Half of a round cover that turns with the shoulder of an exercise arm and hides its springs. Patients see and touch it, and it is wiped with disinfectant.

Datum: shoulder axis at the arm's middle plane; X forward, Y up the arm, Z outward.
- Fixed to the shoulder block's face at Z 28, which has M3 threads at (±9, 32).
- Turns in an opening of 45 mm radius, between cheeks at Z 48.
- Inside, a spring lies from Z 32.5 outward, within 38.1 mm of the axis.
- A fixed washer and flange, 49 mm across, lie round the axis from Z 28 to 32.
- A fixed rod, 11 mm thick and 33.5 mm from the axis, passes through. Seen from this part it moves between -43° and 47° from X. Its rubber sleeve reaches out to 40.5 mm.
- A 33 mm sleeve rises through the skin along Y.
- A loose wire lead enters from below within 9 mm of the middle plane, while the arm leans 20° back to 70° forward.
- The mating half lies beyond the middle plane.

Needed: 60 a year.

Between the rubber sleeve at 40.5 mm and the opening at 45 mm there is room for a skin from 41.5 to 44 mm: a 2.5 mm wall with 1 mm free on each side. It ends at Z 47.5, half a millimetre from the cheek.

A curved tab, 3 mm thick, reaches in from the skin to the shoulder block. Its M3 screws are countersunk, because the spring begins 1.5 mm above it. The tab spans 62° to 118°, and the fixed rod's edge comes no nearer than about 56° at the forward stop.

The skin has a 33.3 mm hole for the sleeve and a window below for the lead. The window opens 86° of the lead's 90° swing; slack in the lead takes up the last 2° at each end.

Skin, tab and openings in one piece suit powder-printed PA12, which needs no mould at 60 a year. It is painted so that it wipes clean, with the seats masked.

The model, in FreeCAD:

```python
"""Near drum half. The origin is on the shoulder axis at the arm's middle plane; X forward, Y up the arm, Z outward."""

import math

import FreeCAD as App
import Part
from FreeCAD import Vector

CLEARANCE = {2.5: 2.7, 3: 3.4, 4: 4.5, 5: 5.5, 6: 6.6, 8: 9}
SUNK_HEAD = 2.24  # ISO 10642, times the thread
PRINT_PLAY = 0.3
DRUM_R = 44
DRUM_WALL = 2.5
DRUM_GAP = 1.5
CHEEK_Y = 48
SOCKET_D = 33
KNUCKLE_W = 56
KNUCKLE_HUB_D = 49
DRUM_SCREWS = [(-9, 32), (9, 32)]
DRUM_TAB_T = 3
LEAD_CHANNEL = 18
Y = Vector(0, 1, 0)
Z = Vector(0, 0, 1)


def sector(r0, r1, start, end, z0, z1):
    def point(r, angle):
        a = math.radians(angle)
        return Vector(r * math.cos(a), r * math.sin(a), z0)

    middle = (start + end) / 2
    inner = Part.Arc(point(r0, start), point(r0, middle), point(r0, end))
    outer = Part.Arc(point(r1, start), point(r1, middle), point(r1, end))
    wire = Part.Wire([
        outer.toShape(),
        Part.makeLine(point(r1, end), point(r0, end)),
        inner.toShape(),
        Part.makeLine(point(r0, start), point(r1, start)),
    ])
    return Part.Face(wire).extrude(Vector(0, 0, z1 - z0))


def sunk(at, along, m, depth):
    hole = Part.makeCylinder(CLEARANCE[m] / 2, depth + 1, at, along)
    head = SUNK_HEAD * m
    return hole.fuse(Part.makeCone(head / 2, 0, head / 2, at, along))


inner, face = DRUM_R - DRUM_WALL, KNUCKLE_W / 2

bottom, top = DRUM_GAP / 2, CHEEK_Y - 0.5
drum = Part.makeCylinder(DRUM_R, top - bottom, Vector(0, 0, bottom))
drum = drum.cut(Part.makeCylinder(inner, 2 * CHEEK_Y, Vector(0, 0, -CHEEK_Y)))

tab = sector(KNUCKLE_HUB_D / 2 + 1.5, inner + 1, 62, 118, face, face + DRUM_TAB_T)
drum = drum.fuse(tab).removeSplitter()
for x, y in DRUM_SCREWS:
    drum = drum.cut(sunk(Vector(x, y, face + DRUM_TAB_T), -Z, 3, DRUM_TAB_T))

drum = drum.cut(Part.makeCylinder((SOCKET_D + PRINT_PLAY) / 2, 2 * DRUM_R - 20, Vector(0, 20, 0), Y))
window = sector(inner - 2, DRUM_R + 2, -108, -22, -LEAD_CHANNEL / 2, LEAD_CHANNEL / 2)
drum = drum.cut(window)  # window for the lead from below

result = drum.removeSplitter()
Part.show(result)
```
